Steam leaves this kettle only through its whistle, whose front face also shuts the spout. The spout's enamelled lip is flat, 28.3 mm outside and 26.1 mm inside; behind the face sits the whistle's chamber, a cup with a brim 27.8 mm across and 0.8 mm thick and three 4.2 mm holes on a 17 mm circle. Both ride loosely on a 6 mm post under a screw head of 8 mm, within a socket of 30 mm, and must stay joined through steam and the snap of a spring that presses with 4 N; 30,000 a year.

The face must be flat where it meets the lip, so nothing may stand out there: no rivets, no weld beads. I join it to the cup by folding its own rim back over the brim.

That calls for thin, soft sheet: 304 stainless, 0.4 mm. It is blanked, its rim drawn upright and its holes pierced. Then the rim is rolled over the 0.8 mm brim and laps it by 0.9 mm. Pins through the holes keep the two pieces in line while this is done.

Folded, it measures 29.4 mm, inside the 30 mm socket. The flat part is 27.8 mm across and covers the 26.1 mm mouth by about 0.8 mm all round.

The three jets are 4.2 mm on the 17 mm circle, facing those in the cup. The centre hole is 6.4 mm: loose on the post, so the face can settle on the lip, but too small for the screw's head to pass.

The model, in CadQuery:

```python
"""Whistle plate. Its flat face shuts the spout, and its rim is seamed over the cup's brim."""

import cadquery as cq

FOIL = 0.4  # stainless strip
PLATE_D = 29.4
SEAM_W = 0.9
CUP_T = 0.8  # the cup's sheet; it bears the blow when the spring snaps the whistle shut
JETS, JET_D, JET_X = 3, 4.2, 8.5
WHISTLE_BORE = 6.4
SEAM_R = FOIL + CUP_T / 2

flat_r = PLATE_D / 2 - SEAM_R

shell = (
    cq.Workplane("XZ")
    .moveTo(0, 0)
    .lineTo(flat_r, 0)
    .threePointArc((flat_r + SEAM_R, SEAM_R), (flat_r, 2 * SEAM_R))
    .hLine(-SEAM_W)
    .vLine(-FOIL)
    .hLine(SEAM_W)
    .threePointArc((flat_r + SEAM_R - FOIL, SEAM_R), (flat_r, FOIL))
    .lineTo(0, FOIL)
    .close()
    .revolve(360, (0, 0, 0), (0, 1, 0))
)

bore = cq.Workplane("XY").circle(WHISTLE_BORE / 2).extrude(2 * SEAM_R)
jets = (
    cq.Workplane("XY")
    .polarArray(JET_X, 0, 360, JETS)
    .circle(JET_D / 2)
    .extrude(2 * SEAM_R)
)

result = shell.cut(bore).cut(jets)
```
